A robot hand docks to its robot through this part, 300 a year. Measured from the pull stud's axis in the seating face, the robot's half needs a face 150 mm wide and 37 mm high, with two lugs 7 mm proud whose flanks stand 117.2 mm apart at the face and lean outward 30°. The stud has a pilot 17.98 mm in diameter and 6 mm long, and an M8 screw that reaches 18 mm in; it is pulled with up to 15 kN. An aluminium body lies 32 mm behind the face, with M8 threads at x ±25.5 and ±61.5, z ±9.5, and a 6 mm dowel standing 8 mm out at x 43.5, z 0. The body's bar rests on top, with M6 screws coming down 7.5 mm into this part at x ±16.4 and 49.2, 17.6 mm from the face, and at x -49.2, 25.5 mm from it. It docks many times a day among chips and coolant mist.

The face is struck and rubbed at every docking and sits in coolant mist, so the plate is stainless 420: milled soft, induction hardened on face and lugs, then ground. It fills the 32 mm between robot and body as one solid block.

Eight M8 heads sit in 14 mm counterbores, with their seats 14 mm below the face. An 8 mm head ends 6 mm under it, and 18 mm of steel stays beneath. The outer four cut through the lug flanks and leave about 8 mm of each flank's height, a trade-off to watch for wear.

An 18 mm bore centres the stud, and the M8 thread behind it gives 11.5 mm of engagement in steel. The body's wall and bar already locate the plate forward and upward. The dowel therefore enters an upright slot, 6.05 mm wide with 2 mm of float, and fixes it sideways only. The edges of its top and underside are broken 0.4 mm.

CAD program (FreeCAD, mm):

```python
"""Coupling plate."""

import math
import FreeCAD as App
import Part
from FreeCAD import Vector

PITCH = {2: 0.4, 2.5: 0.45, 3: 0.5, 4: 0.7, 5: 0.8, 6: 1, 8: 1.25}
TAP_DRILL = {2: 1.6, 2.5: 2.05, 3: 2.5, 4: 3.3, 5: 4.2, 6: 5, 8: 6.8}
CLEARANCE = {2: 2.2, 2.5: 2.9, 4: 4.5, 5: 5.5, 6: 6.6, 8: 9}
COUNTERBORE = {2: 4.4, 4: 8, 5: 9.5, 6: 11, 8: 14}
RUN_OUT = 2  # pitches of core hole under a blind thread
EDGE, LEAD, SMALL_LEAD = 0.4, 0.5, 0.3  # broken edges, lead-in chamfers
PLATE_W, PLATE_T, PLATE_H, PLATE_CORNER = 150, 32, 37, 1
LUG_H, LUG_ROOT, LUG_ANGLE = 7, 58.6, 30
LUG_TIP = LUG_ROOT + LUG_H * math.tan(math.radians(LUG_ANGLE))
BOLT_INNER, BOLT_OUTER, BOLT_ROW = 25.5, 61.5, 9.5
BOLT_SEAT = 14  # depth of the counterbores
BOLTS = [(x, z) for x in (-BOLT_OUTER, -BOLT_INNER, BOLT_INNER, BOLT_OUTER) for z in (BOLT_ROW, -BOLT_ROW)]
DOWEL_D = 6
DOWEL_X = 43.5
DOWEL_IN = 8.5
DOWEL_SLIP = 0.05
DOWEL_FLOAT = 2
PILOT_D = 18
PILOT_L = 6
BAR_SCREW_PITCH = 32.8
BAR_SCREW_Y = 17.6
LEFT_SCREW_Y = 25.5  # the left one stands further from the face
BAR_SCREWS = [((k - 1.5) * BAR_SCREW_PITCH, BAR_SCREW_Y if k else LEFT_SCREW_Y) for k in range(4)]
BAR_THREAD, STUD_THREAD = 10, 21
REARWARD, DOWN = Vector(0, 1, 0), Vector(0, 0, -1)  # drilling directions


def flipped(corners):
    return [(-x, y) for x, y in reversed(corners)]


def both_sides(half):
    return half + flipped(half)


PLATE_OUTLINE = both_sides([(LUG_ROOT, 0), (LUG_TIP, -LUG_H), (PLATE_W / 2 - PLATE_CORNER, -LUG_H), (PLATE_W / 2, PLATE_CORNER - LUG_H),
                            (PLATE_W / 2, PLATE_T - PLATE_CORNER), (PLATE_W / 2 - PLATE_CORNER, PLATE_T)])


def outline(corners, z):
    """A face at that height through corners (x, y), counter-clockwise."""
    points = [Vector(x, y, z) for x, y in corners]
    return Part.Face(Part.makePolygon(points + points[:1]))


def bore(d, depth, start, direction, lead=0):
    """A hole from the start point, with a lead-in chamfer."""
    hole = Part.makeCylinder(d / 2, depth, start, direction)
    if lead:
        hole = hole.fuse(Part.makeCone(d / 2 + lead, d / 2, lead, start, direction))
    return hole


def core_depth(d, depth):
    return depth + RUN_OUT * PITCH[d]


def tapped_hole(d, depth, start, direction):
    thread = bore(d, depth, start, direction)
    return thread.fuse(bore(TAP_DRILL[d], core_depth(d, depth), start, direction))


def dowel_slot(x, d, depth):
    """It holds its pin one way only."""
    r = (d + DOWEL_SLIP) / 2
    h = DOWEL_FLOAT / 2
    y = PLATE_T - depth
    p1, p2 = Vector(x + r, y, -h), Vector(x + r, y, h)
    p3, p4 = Vector(x - r, y, h), Vector(x - r, y, -h)
    wire = Part.Wire([
        Part.LineSegment(p1, p2).toShape(),
        Part.Arc(p2, Vector(x, y, h + r), p3).toShape(),
        Part.LineSegment(p3, p4).toShape(),
        Part.Arc(p4, Vector(x, y, -h - r), p1).toShape(),
    ])
    return Part.Face(wire).extrude(Vector(0, depth, 0))


plate = outline(PLATE_OUTLINE, -PLATE_H / 2).extrude(Vector(0, 0, PLATE_H))
plate = plate.makeChamfer(EDGE, [e for e in plate.Edges if abs(abs(e.CenterOfMass.z) - PLATE_H / 2) < 1e-4])

for x, z in BOLTS:
    start = Vector(x, -LUG_H, z)
    plate = plate.cut(bore(COUNTERBORE[8], LUG_H + BOLT_SEAT, start, REARWARD))
    plate = plate.cut(bore(CLEARANCE[8], LUG_H + PLATE_T, start, REARWARD))

plate = plate.cut(bore(PILOT_D, PILOT_L + LEAD, Vector(0, 0, 0), REARWARD, LEAD))
plate = plate.cut(tapped_hole(8, STUD_THREAD, Vector(0, 0, 0), REARWARD))

plate = plate.cut(dowel_slot(DOWEL_X, DOWEL_D, DOWEL_IN))
mouth = [e for e in plate.Edges
         if abs(e.BoundBox.YMin - PLATE_T) < 1e-3
         and abs(e.CenterOfMass.x - DOWEL_X) < DOWEL_D
         and abs(e.CenterOfMass.z) < DOWEL_D]
plate = plate.makeChamfer(SMALL_LEAD, mouth)

for x, y in BAR_SCREWS:
    plate = plate.cut(tapped_hole(6, BAR_THREAD, Vector(x, y, PLATE_H / 2), DOWN))

result = plate.removeSplitter()
Part.show(result)
```
